- Seals the joint between a robot vacuum's fixed air mouth and its removable dust bin.
- Datum: the lower left corner of the bin's inlet window, which is 66 mm wide and 17 mm high.
- Mouth: a flat plate with an opening of the same width and top edge, 1 mm lower at the bottom. The seal stays on this plate, which extends 6.5 mm past the opening at each side and 7 mm above and below it.
- Bin: slides straight toward the plate and stops 2.8 to 3.05 mm from it; its wall leans 0.6 degrees.
- The bin's latch has to hold against the seal, so a few newtons at most.
- Pressure difference: up to 4,000 Pa, with dust and hair passing.
- 50,000 a year.

The gap varies by 0.26 mm because the bin's wall leans, and the push must stay light. Soft foam suits both.

At 4 mm thick it is squeezed by 0.95 to 1.2 mm, 24 to 30%, along the whole frame. The frame is 4 mm wide round a 66 × 17 mm opening, 74 × 25 mm outside. Its area is about 730 mm², so at roughly 4 kPa of foam pressure it pushes back with 3 N.

The opening matches the bin's window, so no foam narrows it. Along the bottom, 1 mm of foam shows above the mouth's lower edge. The outside stays within the plate.

It is a flat shape of one thickness, cut from sheet with a steel-rule die. The corners are rounded, 2 mm outside and 1 mm inside.

CAD program (build123d, mm):

```python
"""Inlet seal. The datum, the lower left corner of the bin's window, lies at x = -62, y = 20; the face on z = 0 meets the bin."""

from build123d import *

DRAFT = 1.0
MOUTH_X = (-62, 4)
INLET_Z = (20, 37)
SEAL_T = 4
SEAL_LAND = 4


def outline(points, radius=0):
    face = Face(Wire.make_polygon(points))
    face = face if face.normal_at().Z > 0 else Face(Wire.make_polygon(points[::-1]))
    return face.fillet_2d(radius, face.vertices()) if radius else face


def rect(x0, x1, y0, y1, radius=0):
    return outline([(x0, y0), (x1, y0), (x1, y1), (x0, y1)], radius)


def prism(face, z0, z1, draft=DRAFT, on=Plane.XY):
    """The outline, true at z0, narrowing toward z1 by the draft."""
    solid = Solid.extrude(face.faces()[0], (0, 0, abs(z1 - z0)))
    if draft:
        solid = solid.draft([f for f in solid.faces() if abs(f.normal_at().Z) < 0.5], Plane.XY, draft)
    return (solid if z1 > z0 else solid.mirror(Plane.XY)).moved(on.location * Location((0, 0, z0)))


def pad(faces, z0, z1, draft=DRAFT, on=Plane.XY, mode=Mode.ADD):
    add([prism(f, z0, z1, draft, on) for f in (faces if isinstance(faces, list) else [faces])], mode=mode)


def pocket(faces, z0, z1, draft=DRAFT, on=Plane.XY):
    pad(faces, z0, z1, draft, on, Mode.SUBTRACT)


x = MOUTH_X
z = INLET_Z
beside = SEAL_LAND
above = SEAL_LAND
thick = SEAL_T

with BuildPart() as seal:
    pad(rect(x[0] - beside, x[1] + beside, z[0] - SEAL_LAND, z[1] + above, 2), 0, thick, 0)
    pocket(rect(*x, *z, 1), 0, thick, 0)

result = seal.part
```
